A palletizing robot keeps its wrist level through two rods, and this part passes the force from one to the other while it turns freely on the elbow shaft. Datum: elbow axis, x forward, z up, y outward from the arm's middle, in mm. The Ø70 shaft carries two taper bearings, 70 × 110 × 25, at y 189–214 and 246–271, under a cap seated at y 276 (six M8 on Ø152). The arm's ear ends at y 170.

The rear rod's pin is at x −325, z 150, its cap seat at y 240 and the rod's face at y 322. The front rod's pin is at x 435, z 350, its cap seat at y 272 and the rod's face at y 190. Each pin has two bearings Ø68 outside, 5 to 64 under the cap seat, and four M6 on Ø86. Shaft seals close the inner ends: 80 × 100 × 10 at y 176–186 on the elbow, running on a Ø80 spacer, and 40 × 56 × 8 on each rod's pin, 66 to 74 under its cap seat. The rods load it with 15 kN rear and 9 kN front, either way. It works in dust and wash-down; 150 a year.

The two rods run in planes 180 mm apart (y 166 and 346), so their forces twist the part as well as bend it. I put a 22 mm web at y 246–268, almost midway between them. Each rod then pulls about 90 mm off the web, and neither boss hangs out far.

Three bosses joined by a flat web suit ductile iron cast in sand, parted in the web. The shape needs only simple cores, and 150 a year pays for a pattern. Two drafted ribs, 30 mm wide, run from the rear and the elbow towards the front boss on the near side and stiffen the web.

The rod bosses are Ø114 round Ø68 seats and the long elbow boss is Ø156 round Ø110, so at least 20 mm of iron backs each bearing after draft. Each rod boss stops 4 mm short of its rod, and the elbow boss 4 mm short of the ear. The seats are bored from both sides, since the rear cap faces inward and the other two outward.

The model, in CadQuery:

```python
"""Triangle."""

import math
import cadquery as cq

REAR_PIN = (-325, 150)  # the rear rod's pin (x, z), from the elbow axis
UPPER_PIN = (435, 350)  # the front (upper) rod's pin (x, z), from the elbow axis
UPPER_ROD_Y = 166
REAR_ROD_Y = 346
DRAFT, STOCK, LEAD_IN = 1.5, 3, 0.8
PRESS = 0.02
PITCH = {6: 1, 8: 1.25}
TAP_DRILL = {(8, 1.25): 6.8}  # the others are the thread less its pitch
ROD_EYE, ROD_BOSS, ROD_GAP = 48, 78, 4  # a levelling rod's eye, the boss that carries its pin, the gap between
ROD_BEARING = (40, 68, 19)
ELBOW_BEARING = (70, 110, 25)
ELBOW_HUB = 100
ELBOW_EAR = 170
ELBOW_SPACER = 32
TRIANGLE_FACE = 276
ROD_CAP = (104, 86, 4)
ELBOW_CAP = (180, 152, 6)
ABOVE = 60  # a cutter clears all that stands this far over its face

TRIANGLE_WEB, TRIANGLE_PARTING = (246, 268), 262
TRIANGLE_REAR_Y = REAR_ROD_Y - ROD_EYE / 2 - ROD_GAP - ROD_BOSS
TRIANGLE_FRONT_Y = UPPER_ROD_Y + ROD_EYE / 2 + ROD_GAP + ROD_BOSS


def belt(wheels, y):
    """The outline of a belt that runs counter-clockwise round circles (x, z, r), drawn at y."""
    runs = []
    for (u0, v0, r0), (u1, v1, r1) in zip(wheels, wheels[1:] + wheels[:1]):
        turn = math.atan2(v1 - v0, u1 - u0) - math.acos((r0 - r1) / math.hypot(u1 - u0, v1 - v0))
        c, s = math.cos(turn), math.sin(turn)
        runs.append(((u0 + c * r0, v0 + s * r0), (u1 + c * r1, v1 + s * r1)))
    outline = cq.Workplane("XZ", origin=(0, y, 0)).moveTo(*runs[0][0])
    for (_, b), (c, _) in zip(runs, runs[1:] + runs[:1]):
        outline = outline.lineTo(*b).tangentArcPoint(c, relative=False)
    return outline.close()


def slab(wheels, y0, y1, edge):
    """A belt extruded across the robot, from y0 to y1, with rounded edges and draft both ways from the parting."""
    middle = min(TRIANGLE_PARTING, y1)
    near = belt(wheels, middle).extrude(middle - y0, taper=DRAFT).faces("<Y").edges().fillet(edge)
    if y1 == middle:
        return near
    far = belt(wheels, middle).extrude(y1 - middle, taper=DRAFT).faces("<Y").edges().fillet(edge)
    return near.union(far.mirror("XZ", (0, middle, 0)))


def boss(pair, r, y0, y1, edge):
    """A round boss across the robot, with draft from the parting."""
    middle, draft = min(TRIANGLE_PARTING, y1), math.radians(DRAFT)
    t = edge / math.tan((math.pi / 2 + draft) / 2)  # from the sharp corner to the ends of its arc
    du, dv = t * math.sin(draft), t * math.cos(draft)
    low = r - math.tan(draft) * (middle - y0)
    profile = (
        cq.Workplane("XY", origin=(pair[0], 0, pair[1]))
        .moveTo(0, y0)
        .lineTo(low - t, y0)
        .tangentArcPoint((low + du, y0 + dv), relative=False)
        .lineTo(r, middle)
    )
    if y1 > middle:
        high = r - math.tan(draft) * (y1 - middle)
        profile = profile.lineTo(high + du, y1 - dv).tangentArcPoint((high - t, y1), relative=False)
    return profile.lineTo(0, y1).close().revolve(360, (0, 0), (0, 1))


def blend(body, feature, radius):
    """Joins a feature to the body and fillets the creases that it makes."""
    joined = body.union(feature)
    old = cq.Compound.makeCompound(body.edges().vals() + feature.edges().vals())

    def is_crease(edge):
        points = [edge.positionAt(t) for t in (0.3, 0.6)]
        return any(old.distance(cq.Vertex.makeVertex(*p.toTuple())) > 0.01 for p in points)

    return joined.edges().filter(is_crease).fillet(radius)


def room(pair, r, y0, y1):
    """A cored round room across the robot."""
    return cq.Workplane("XZ", origin=(pair[0], y1, pair[1])).circle(r).extrude(y1 - y0)


def turned(profile, pair, y, out):
    """A half section (radius, height) revolved about the pin's axis; out is 1 for +y and -1 for -y."""
    return (
        cq.Workplane("XY", origin=(pair[0], y, pair[1]))
        .polyline([(r, out * h) for r, h in profile])
        .close()
        .revolve(360, (0, 0), (0, 1))
    )


def tight(d):
    """The seat for a bearing's outer ring, N7."""
    return d - PRESS


def bore(pair, y, out, face, steps):
    """The cutter for a round face and below it steps (diameter, depth)."""
    section, floor = [(0, ABOVE), (face / 2, ABOVE), (face / 2, 0)], 0
    for d, depth in steps:
        section += [(d / 2 + LEAD_IN, floor), (d / 2, floor - LEAD_IN), (d / 2, -depth)]
        floor = -depth
    return turned(section + [(0, floor)], pair, y, out)


def cap_holes(pair, y, out, cap, size):
    """The cutters for a cap's tapped holes, at even steps on its bolt circle."""
    _, diameter, count = cap
    pitch, depth = PITCH[size], 2 * size + 3
    core, deep = TAP_DRILL.get((size, pitch), size - pitch) / 2, depth + 2.5 * pitch
    tool = turned(
        [
            (0, 1),
            (size / 2, 1),
            (size / 2, -depth),
            (core, -depth),
            (core, -deep),
            (0, -deep - core * math.tan(math.radians(31))),
        ],
        pair, y, out,
    )
    angles = [math.radians(180 / count + 360 * k / count) for k in range(count)]
    return [tool.translate((diameter / 2 * math.cos(a), 0, diameter / 2 * math.sin(a))) for a in angles]


def rod_seat(pair, y, out):
    """The bearing seat, seal seat and cap screws of a levelling rod's pivot."""
    return [
        bore(pair, y, out, 124, [(tight(ROD_BEARING[1]), 64), (56, ROD_BOSS - 4)]),
        *cap_holes(pair, y, out, ROD_CAP, 6),
    ]


TRIANGLE_CUTS = [
    bore(
        (0, 0), TRIANGLE_FACE, 1, 204,
        [
            (tight(ELBOW_BEARING[1]), TRIANGLE_FACE - ELBOW_HUB - 2 * ELBOW_SPACER - ELBOW_BEARING[2]),
            (100, TRIANGLE_FACE - ELBOW_EAR - 6),
        ],
    ),
    *cap_holes((0, 0), TRIANGLE_FACE, 1, ELBOW_CAP, 8),
    *rod_seat(REAR_PIN, TRIANGLE_REAR_Y, -1),
    *rod_seat(UPPER_PIN, TRIANGLE_FRONT_Y, 1),
]

triangle = slab([(0, 0, 70), (432, 338, 40), (-318, 140, 38)], *TRIANGLE_WEB, 5)
for a, b in (((-240, 150), (360, 308)), ((75, 28), (370, 262))):  # ribs on the near side
    triangle = blend(triangle, slab([(*a, 15), (*b, 15)], 214, TRIANGLE_WEB[0] + 6, 6), 6)
triangle = triangle.union(boss((0, 0), 94, 240, TRIANGLE_FACE + STOCK, 4))
triangle = blend(triangle, boss((0, 0), 78, ELBOW_EAR + 4, 250, 6), 6)
triangle = blend(triangle, boss(REAR_PIN, 57, TRIANGLE_REAR_Y - STOCK, TRIANGLE_REAR_Y + ROD_BOSS, 4), 6)
triangle = blend(triangle, boss(UPPER_PIN, 57, TRIANGLE_FRONT_Y - ROD_BOSS, TRIANGLE_FRONT_Y + STOCK, 4), 6)

triangle = (
    triangle
    .cut(room((0, 0), 46, 140, 315))
    .cut(room(REAR_PIN, 24, 205, 350))
    .cut(room(UPPER_PIN, 24, 160, 305))
)

for cutter in TRIANGLE_CUTS:
    triangle = triangle.cut(cutter)

result = triangle
```
